This is the front of a field robot's dashboard, which leans back 37 degrees from upright in full sun and rain. From its centre (x right, y up, mm) it closes a case of 160 x 100 with 8 mm corner radii, by 3.5 mm screws with 6.6 mm heads at (±74, ±44) over a foam gasket; a display module of 106 x 65 is taped behind it with its 96 x 55 picture centred at (0, 10), and a 110 x 18 stick-on keypad lies on the front at y -33, with a flat tail that goes through at x -39. The picture must stay readable when the sun is high, thumbs press the keys all day, and 150 are made a year.

High sun asks for a visor, and at 150 a year a part with a visor, cheeks and a window is cheaper to sinter from nylon powder than to mould. PA12 is tough enough for the thumbs.

The plate is 5 mm thick; at 3 mm it would give 4.6 times as much under the keys. The window matches the picture, which leaves a 5 mm ledge all round for the tape. A slot of 10 x 2 mm, hidden under the keypad, lets its tail through.

The visor stands 25 mm out along the top edge. Its tip is 30 mm in front of the glass, and the picture's lower edge lies 65.5 mm below it, so the whole picture is in shade once the sun stands more than about 65 degrees off the screen's axis. That is not enough for a high sun: the screen leans back 37 degrees, so a sun straight overhead is only 53 degrees off the axis, and the shade covers the upper 29 of the picture's 55 mm. With the sun 60 degrees high behind the user it covers 2 mm. A visor of 45 mm would do for the overhead sun, but the sun behind the user would take one of about 150 mm. So the display's designer is asked for a transflective module, whose picture the sun itself lights, with the same 106 x 65 outline and 96 x 55 picture; the window and its ledge are drawn for that. Reading in a high sun rests on this display, and the visor only helps. With the present one that need is missed, so the bezel isn't made until the new one is settled. Two cheeks of 2.4 mm brace the visor at x ±67, just inside the screw heads.

The model, in CadQuery:

```python
"""Dashboard bezel. With a visor against the sun."""

import cadquery as cq

CLEAR = {3: 3.4, 3.5: 4, 4: 4.5, 5: 5.5, 6: 6.6, 8: 9}
CONSOLE_R = 8
DASH = (160, 100, 40)
BEZEL_T = 5
VISOR = 25
DASH_SCREEN, DASH_SCREEN_Y, KEYPAD_Y = (96, 55), 10, -33  # 4.3 inch; a transflective one is asked for


def corners(x, y):
    return [(i * x, j * y) for i in (-1, 1) for j in (-1, 1)]


def rounded(w, h, r):
    """A sketch of a rectangle with round corners."""
    return cq.Sketch().rect(w, h).vertices().fillet(r)


def case_screws(size):
    return corners(size[0] / 2 - 6, size[1] / 2 - 6)


def bezel(size, r, screen, rise):
    window = cq.Workplane("XY", origin=(0, rise, 0)).placeSketch(rounded(*screen, 2)).extrude(BEZEL_T)
    return (
        cq.Workplane("XY")
        .placeSketch(rounded(*size[:2], r))
        .extrude(BEZEL_T)
        .cut(window)
        .faces(">Z")
        .workplane(origin=(0, 0, BEZEL_T))
        .pushPoints(case_screws(size))
        .hole(CLEAR[3.5])
    )


y = DASH[1] / 2
front = bezel(DASH, CONSOLE_R, DASH_SCREEN, DASH_SCREEN_Y)
front = (
    front.faces(">Z")
    .workplane(origin=(0, 0, BEZEL_T))
    .pushPoints([(-39, KEYPAD_Y)])
    .rect(10, 2)
    .cutBlind(-BEZEL_T)  # for the keypad's tail
)
visor = (
    cq.Workplane("XY")
    .box(DASH[0] - 16, 2, VISOR, centered=(True, False, False))
    .translate((0, y - 2, BEZEL_T))
)
front = front.union(visor)
for side in (-1, 1):
    cheek = (
        cq.Workplane("YZ", origin=(side * (DASH[0] / 2 - 13), 0, 0))
        .polyline([(y - 1, BEZEL_T), (y - 1, BEZEL_T + VISOR), (y - 12, BEZEL_T + VISOR), (0, BEZEL_T)])
        .close()
        .extrude(1.2, both=True)
    )
    front = front.union(cheek)

result = front
```
